- Seals the hinge line of a swinging plate that presses joint compound at 0.05 bar.
- The plate's edge is a round aluminium bead, 11 mm across, turning through 32° thousands of times a week, and through about 90° for washing.
- The seal sits in a straight groove behind the bead. Measured from the groove's base: 6.4 mm wide at the base, narrowing to 4.45 mm at 1.6 mm up, then straight to the mouth at 3.05 mm. The bead's surface is at 3.55 mm.
- Flat side plates close both ends of the groove, 285 mm apart. No compound may pass there.
- Return springs lift the plate with only about 2 Nm, so drag must stay low.
- Wet, alkaline, gritty; washed daily. 2,000 a year.

The seal must stay in its groove, follow the bead and rub lightly. One constant section does all three, so it is extruded in nitrile, which stands water and compound, and cut to length.

The working part is a 4 mm round. From the groove's base it reaches 4 mm, so the bead at 3.55 mm presses it in by 0.45 mm. A solid cord would press hard for that squeeze. A 2.8 mm bore leaves a wall of 0.6 mm, which bends instead of being crushed and keeps the drag down.

The foot widens to 6.4 mm at the base, so the turning bead cannot pull it out. Its corners are rounded by 0.4 mm. It is drawn in from one end.

The length is 285.6 mm, 0.3 mm over at each end, so that the ends butt on the side plates.

CAD program (FreeCAD, mm):

```python
"""Hinge seal. The origin is the centre of the round, halfway along; x points to the bead, y runs along the groove, and the groove's base is at x = -2."""

import FreeCAD as App
import Part
from FreeCAD import Vector

HALF = 142.5
SEAL_D = 4
SEAL_BORE = 2.8
SEAL_FOOT = 6.4
SEAL_HALF = HALF + 0.3  # cut 0.3 long at each end, to butt on the side plates

# The round seal with its dovetail foot
foot_bottom = Vector(-SEAL_D / 2, -SEAL_HALF, -SEAL_FOOT / 2)
round_bottom = Vector(0, -SEAL_HALF, -SEAL_D / 2)
round_tip = Vector(SEAL_D / 2, -SEAL_HALF, 0)
round_top = Vector(0, -SEAL_HALF, SEAL_D / 2)
foot_top = Vector(-SEAL_D / 2, -SEAL_HALF, SEAL_FOOT / 2)
profile = Part.Wire([
    Part.LineSegment(foot_bottom, round_bottom).toShape(),
    Part.Arc(round_bottom, round_tip, round_top).toShape(),
    Part.LineSegment(round_top, foot_top).toShape(),
    Part.LineSegment(foot_top, foot_bottom).toShape(),
])
part = Part.Face(profile).extrude(Vector(0, 2 * SEAL_HALF, 0))
foot_edges = [
    e for e in part.Edges
    if e.BoundBox.XMax < -SEAL_D / 2 + 0.01 and e.BoundBox.YLength > SEAL_HALF
]
part = part.makeFillet(0.4, foot_edges)

# Hollow, so that the springs overcome its drag on the bead.
bore = Part.makeCylinder(
    SEAL_BORE / 2, 2 * SEAL_HALF + 2, Vector(0, -SEAL_HALF - 1, 0), Vector(0, 1, 0)
)
result = part.cut(bore)
Part.show(result)
```
